- Upright pivot of a folding drone arm, 125° of swing by hand. Datum: top of the arm's link with its friction washers, z up, mm.
- Link and washers fill z = 0 to −22. Two plastic bushes in the link, centred at z = −5.2 and −16.8, have a 6.03 bore.
- Upper lug: bore 12, z = 0.2 to 9, with a 3 mm dowel through its side at z = 4.5 that must keep the pin from turning. The dowel points at the pin's axis, and its tip stands 1.3 mm inside the bore.
- Lower lug: bore 6, z = −22 to −31.
- Below it come two disc springs, 1.55 high as fitted, and an M6 lock nut 7 high. They squeeze the link with 670 N when new, and must keep pressing as the washers wear.
- With the arm locked, other faces locate it: the link must float at least 0.1 each way.
- A shove at the folded stop loads the pin sideways with 3.6 kN.
- Rain. 1,200 a year.

The springs can only squeeze the link if the pin slides, so its head is a piston: 11.97 mm across in the 12 mm lug, 11.5 mm long. It presses the link onto the lower lug.

I turn it from 17-4 PH bar, bought already aged to H1025 so that no later heat moves its sizes, and passivate it. At 35 HRC or more, the bar needs carbide tools. The shank is 5.97 mm where the lower lug guides it. Along both bushes it is waisted to 5.8 mm, which lets the link float by 0.115 mm each way. The shove shears it by 70 MPa but bends it by 1.8 kN × 5.2 mm = 9.4 N m, or 490 MPa. That is twice the 240 MPa or so at which 303 yields, so such a shove would leave a pin of 303 bent; the aged 17-4 PH yields at 1000 MPa.

A milled keyway, 3.1 mm wide and 1.5 mm deep, opens at the head's underside and ends 7 mm up. That leaves about 1 mm above the dowel, so the pin can follow the wear. The shank ends 40.5 mm below the datum, just past the nut, with 10 mm of thread.

CAD program (build123d, mm):

```python
"""Hinge pin, of 17-4 PH H1025. Its head slides in the upper lug; the nut's disc springs draw it onto the link, and the link onto the lower lug."""

from build123d import *

PIN_D = 6
PIN_PLAY = 0.03
PIN_HEAD = (12, 11.5)
PIN_L = 40.5
PIN_WAIST = 5.8  # lets the link float 0.1 each way, so that the pin doesn't hold the locked arm off its own seat
KEY_Z, KEYWAY = 15.5, (3.1, 1.5)  # a dowel in the upper lug keeps the pin from turning; its height is from the middle of the link, 11 below the datum
LINK_H = 20
LINING = (8.2, 14, 1)


class Turned(BasePartObject):
    """A turned shape from its diameters and their places along the axis."""

    def __init__(self, profile, axis=Axis.Z, mode=Mode.ADD):
        outline = [(d / 2, 0, at) if axis == Axis.Z else (at, 0, d / 2) for d, at in profile]
        super().__init__(Solid.revolve(Face(Wire.make_polygon(outline)), 360, axis), mode=mode)


def outline(points):
    """A face inside the points, whichever way they run round."""
    area = sum(p[0] * q[1] - q[0] * p[1] for p, q in zip(points, points[1:] + points[:1]))
    return Face(Wire.make_polygon(points if area > 0 else points[::-1]))


PIN_Z, PIN_SHANK, PIN_COLLAR = LINK_H / 2 + LINING[2], PIN_D - PIN_PLAY, PIN_HEAD[0] - PIN_PLAY
PIN_TIP = [(PIN_SHANK - 1.4, -PIN_L), (PIN_SHANK, 0.7 - PIN_L)]
PIN_JOURNAL = [(PIN_SHANK, -2 * PIN_Z), (PIN_WAIST, LINING[2] - 2 * PIN_Z), (PIN_WAIST, 0)]
PIN_TOP = [(PIN_COLLAR, 0), (PIN_COLLAR, PIN_HEAD[1] - 0.5), (PIN_COLLAR - 1, PIN_HEAD[1])]
KEYWAY_TOP = KEY_Z + 1 - PIN_Z

with BuildPart() as pin:
    Turned([(0, -PIN_L), *PIN_TIP, *PIN_JOURNAL, *PIN_TOP, (0, PIN_HEAD[1])])
    with BuildSketch(Plane.YZ.offset(KEYWAY[1] - PIN_HEAD[0] / 2)):
        SlotCenterToCenter(2 * KEYWAY_TOP, KEYWAY[0], rotation=90)
    extrude(amount=-KEYWAY[1], mode=Mode.SUBTRACT)

result = pin.part
```
